- Carries the type and batch data of a truck brake valve, which must stay readable after years of jet washing and road salt.
- Lies on a flat pad of an aluminium casting, 11 x 29 mm.
- Held by two grooved drive pins on the pad's long centre line, 24 mm apart and centred on it. Each is 2 mm thick, 2.15 mm over its ridges, with a 3.5 mm round head.
- No load but the pins' grip; -40 to +80 °C.
- May overhang the pad by up to 1 mm all round.
- 100,000 a year, at the lowest cost.

Soft aluminium sheet, 1050-H14, takes stamped data, doesn't rust and lies on an aluminium casting without a corrosion couple. At 0.5 mm it is stiff enough for so small a plate.

The plate is 12 x 30 mm, so it covers the pad and overhangs it by 0.5 mm all round. The two holes are 2.4 mm: the pins' ridges pass through freely and bite only in the casting, while the 3.5 mm heads still cover the holes. The web from hole to end is 3 - 1.2 = 1.8 mm, more than three thicknesses, so it doesn't tear in blanking.

Outline and holes are cut in one stroke of a compound die, which keeps them in register. Tumbling takes off the burrs. The corners are rounded to 0.5 mm.

The part in CadQuery (millimetres):

```python
"""Nameplate."""

import cadquery as cq

PLATE_W = 12
PLATE_L = 30
PLATE_T = 0.5
PLATE_ROUND = 0.5
RIVET_PITCH = 24
RIVET_CLEAR = 2.4

result = (
    cq.Workplane("XY")
    .box(PLATE_W, PLATE_L, PLATE_T, centered=(True, True, False))
    .edges("|Z")
    .fillet(PLATE_ROUND)
    .faces(">Z")
    .workplane(origin=(0, 0, PLATE_T))
    .pushPoints([(0, -RIVET_PITCH / 2), (0, RIVET_PITCH / 2)])
    .hole(RIVET_CLEAR)
)
```
